A 5.5 kW electric motor drives a gear pump that hangs inside an oil tank, and this part joins the two through the tank's wall. The motor has an IEC B5 flange: 250 outside, 180 spigot, four M12 studs on a 215 circle. The pump's face lies 116 mm from the motor's, with a 50 mm pilot and two M10 screws 85 mm apart; between them turns a coupling 66 mm in diameter. The wall is 15 mm thick, with a 112 bore and a recess of 236, 2 deep, on the motor's side. The top of the tank's lid meets it 66 mm above the motor's axis. The pump delivers 18 MPa through its face, 43 mm from the axis and at right angles to its two screws, with an O-ring of its own round the port, and the hose must connect on the dry side. The motor must come off without opening the tank. 150 a year.

Carrying 18 MPa through the wall of the part saves a pipe inside the tank, but it needs sound metal. I turn the housing from a 6061-T6 blank; at this volume a casting would need a pattern and could leak through pores.

The flange is 30 thick, enough for an M16 port in its rim. From the pump's face a 10 mm passage runs lengthwise to that port. The thinnest wall, toward the coupling's 68 mm bore, is 4. That is thick for a 10 mm passage, so the stress peaks at the passage's inner face: 18 × (9² + 5²) / (9² − 5²) = 34 MPa, far below the 240 at which 6061-T6 yields.

The body in the tank is 106 in diameter and passes the wall's bore, where an O-ring on a spigot seals it. The pump's pilot seals in its own 50 mm bore. Two countersunk M8 screws hold the housing to the wall. The motor's studs pass through 13 mm holes, so the motor comes off while the tank stays shut. An 8 mm drain from below shows a weeping shaft seal.

The model, in CadQuery:

```python
"""Bell housing."""

import math
import cadquery as cq

END_T = 12
PILOT_H = 2
BELL_SEAT = 236
MOTOR_PCD = 215
MOTOR_FLANGE = 250
MOTOR_SPIGOT = 180
BELL_L, BELL_D, BELL_SPIGOT, BELL_FLANGE_T, BELL_RECESS, BELL_GROOVE = 116, 106, 112, 30, 4, 5
OUTLET_ANGLE = 30
OUTLET_R = 43
OUTLET_D = 10
OUTLET_Z = -15
OUTLET_FLAT = 123
PITCH = {3: 0.5, 4: 0.7, 5: 0.8, 6: 1, 8: 1.25, 10: 1.5, 12: 1.75, 16: 2}


def along(origin, angle, ahead, left=0):
    """The point so far ahead of origin at an angle, and so far to the left of that line."""
    c, s = math.cos(math.radians(angle)), math.sin(math.radians(angle))
    return (origin[0] + ahead * c - left * s, origin[1] + ahead * s + left * c)


def drilling(at, way, d, depth, tap=0, tap_depth=0):
    """What a 118 degree drill takes out, and the thread tapped in its mouth."""
    mouth = [(0, 0), (tap / 2, 0), (tap / 2, tap_depth), (d / 2, tap_depth)] if tap else [(0, 0), (d / 2, 0)]
    drill = (
        cq.Workplane("XZ")
        .polyline([*mouth, (d / 2, depth), (0, depth + 0.3 * d)])
        .close()
        .revolve(360, (0, 0, 0), (0, 1, 0))
    )
    return drill.val().moved(cq.Plane(origin=at, normal=way).location)


def tapped(at, way, size, depth):
    """The sizes of a blind hole with a coarse thread, for drilling()."""
    return at, way, round(size - PITCH[size] + 0.01, 1), depth + 3 * PITCH[size], size, depth


BELL_SCREWS = [(24, 76), (-24, 76)]  # above the tank
PUMP_TURN, OUTLET = OUTLET_ANGLE - 45, along((0, 0), OUTLET_ANGLE, OUTLET_R)
PUMP_SCREWS = [along((0, 0), PUMP_TURN, s * 30, -s * 30) for s in (1, -1)]  # group 2, two-bolt flange with a 50 pilot
PRESSURE_PORT = (*along((0, 0), OUTLET_ANGLE, OUTLET_FLAT), OUTLET_Z)  # ISO 9974, M16 x 1.5
INWARD = (*along((0, 0), OUTLET_ANGLE, -1), 0)
BELL_DRILLINGS = [
    *[tapped((*c, -BELL_L), (0, 0, 1), 10, 20) for c in PUMP_SCREWS],
    ((*OUTLET, -BELL_L), (0, 0, 1), OUTLET_D, BELL_L + OUTLET_Z),  # pressure passage from the pump's face
    (PRESSURE_PORT, INWARD, 14.5, 16, 16, 12),
    (PRESSURE_PORT, INWARD, 9, OUTLET_FLAT - OUTLET_R),
    ((0, -MOTOR_FLANGE / 2, OUTLET_Z), (0, 1, 0), 8, 96),  # drains the coupling's room, should the pump's shaft seal weep
]


def make_bell_housing():
    """Zero is the motor's face; z points toward the motor and y up. The flange lies metal to metal on the tank's wall; the body hangs in the tank, sealed by an O-ring on its spigot and one on the pump's"""
    r, spigot, face, rim, neck = BELL_D / 2, BELL_SPIGOT / 2 - 0.08, BELL_SEAT / 2 - 1, MOTOR_FLANGE / 2, -BELL_FLANGE_T
    groove_r, groove_top = BELL_SPIGOT / 2 - 2.5, neck - BELL_GROOVE
    profile = [
        (26, -BELL_L),
        (r - 1, -BELL_L),
        (r, 1 - BELL_L),
        (r, neck - END_T - 4),
        (spigot, neck - END_T),
        (spigot, groove_top - 4),
        (groove_r, groove_top - 4),
        (groove_r, groove_top),
        (spigot, groove_top),
        (spigot, neck),
        (face, neck),
        (face, neck + PILOT_H + 1),
        (rim, neck + PILOT_H + 1),
        (rim, 0),
        (MOTOR_SPIGOT / 2 + 0.5, 0),
        (MOTOR_SPIGOT / 2, -0.5),
        (MOTOR_SPIGOT / 2, -BELL_RECESS),
        (34, -BELL_RECESS),
        (34, 28 - BELL_L),
        (30, 24 - BELL_L),
        (30, 10 - BELL_L),
        (25, 10 - BELL_L),
        (25, 1.5 - BELL_L),
    ]
    bell = cq.Workplane("XZ").polyline(profile).close().revolve(360, (0, 0, 0), (0, 1, 0))

    outlet_flat = (
        cq.Workplane("XY")
        .box(10, 100, 100, centered=(False, True, True))
        .translate((OUTLET_FLAT, 0, 0))
        .rotate((0, 0, 0), (0, 0, 1), OUTLET_ANGLE)
    )
    bell = bell.cut(outlet_flat)

    bell = (
        bell.copyWorkplane(cq.Workplane("XY"))
        .polarArray(MOTOR_PCD / 2, 45, 360, 4)
        .hole(13)
        .copyWorkplane(cq.Workplane("XY", origin=(0, 0, -BELL_RECESS)))
        .pushPoints(BELL_SCREWS)
        .cskHole(8.5, 18, 90)
    )
    for hole in BELL_DRILLINGS:
        bell = bell.cut(cq.Workplane(obj=drilling(*hole)))
    return bell


result = make_bell_housing()
```
